A folding stay holds a casket's lid open. Its lower link turns on a short post, and a spring pulls on that link. This plate anchors both to the foot wall. One per casket, 300 a year.
- Datum: post axis, on the plate's front face. The post is welded on and has a 5 mm spigot, 4 mm long.
- The spring hooks on a 6 mm pin, 26 mm towards the casket's front and 183 mm below the datum.
- The link runs 5.8 mm off the face; the spring's coil comes within 1 mm of it.
- The wall is 18 mm plywood. The shut lid is 19 mm above the datum, and another fitting begins 39 mm towards the front.
- Loads: 680 N on the post, either way along a line that falls to the front at 52 degrees from the vertical; up to 145 N upwards on the pin.
- White, visible when the lid is open.

Post and spring pin pull against each other, so one plate carries both and fixes their distance. It is 60 x 208 mm, laser-cut from 5 mm structural steel and painted white. The top edge is 10 mm above the post, clear of the lid, and the front edge stops 3 mm short of the next fitting.

The 5 mm thickness takes the whole 4 mm spigot, welded in a 5.2 mm hole, and gives the pressed-in pin its grip.

With the spring's coil so close, nothing may stand proud of the face. The four 4 mm screws are countersunk. They are 20 mm long, so 15 mm goes into the 18 mm wall without coming through. They lie 18 and 110 mm below the post. The post's load gives each screw 170 N directly and 160 N from its turning moment, so at most about 330 N sideways.

CAD program (OpenSCAD, mm):

```openscad
// Wall plate.

$fn = 96;

BIG_HOLE = 4.5;  // for 4 mm screws
BIG_HEAD = 8.2;
LEAF_CORNER = 4;
POST_SPIGOT = 5;
MEDIUM = 5;
WALL_PLATE = [60, 208];
WALL_PLATE_AT = [6, -94];  // its middle, from the post
WALL_PLATE_SCREWS = [[-14, -18], [26, -18], [-14, -110], [26, -110]];
ANCHOR = [26, -183];
ANCHOR_PIN = [6, 16];

POST_HOLE = POST_SPIGOT + 0.2;

eps = 0.01;

module hole(d) {
    translate([0, 0, -MEDIUM - eps])
        cylinder(d = d, h = MEDIUM + 2 * eps);
}

// 90 degree countersink, open at the top face
module csk_hole(d, head) {
    hole(d);
    translate([0, 0, -head / 2])
        cylinder(r1 = 0, r2 = head / 2 + eps, h = head / 2 + eps);
}

difference() {
    translate([WALL_PLATE_AT[0], WALL_PLATE_AT[1], -MEDIUM])
        linear_extrude(MEDIUM)
            offset(r = LEAF_CORNER)
                offset(delta = -LEAF_CORNER)
                    square(WALL_PLATE, center = true);

    for (p = WALL_PLATE_SCREWS)
        translate(p) csk_hole(BIG_HOLE, BIG_HEAD);

    hole(POST_HOLE);

    translate(ANCHOR) hole(ANCHOR_PIN[0]);
}
```
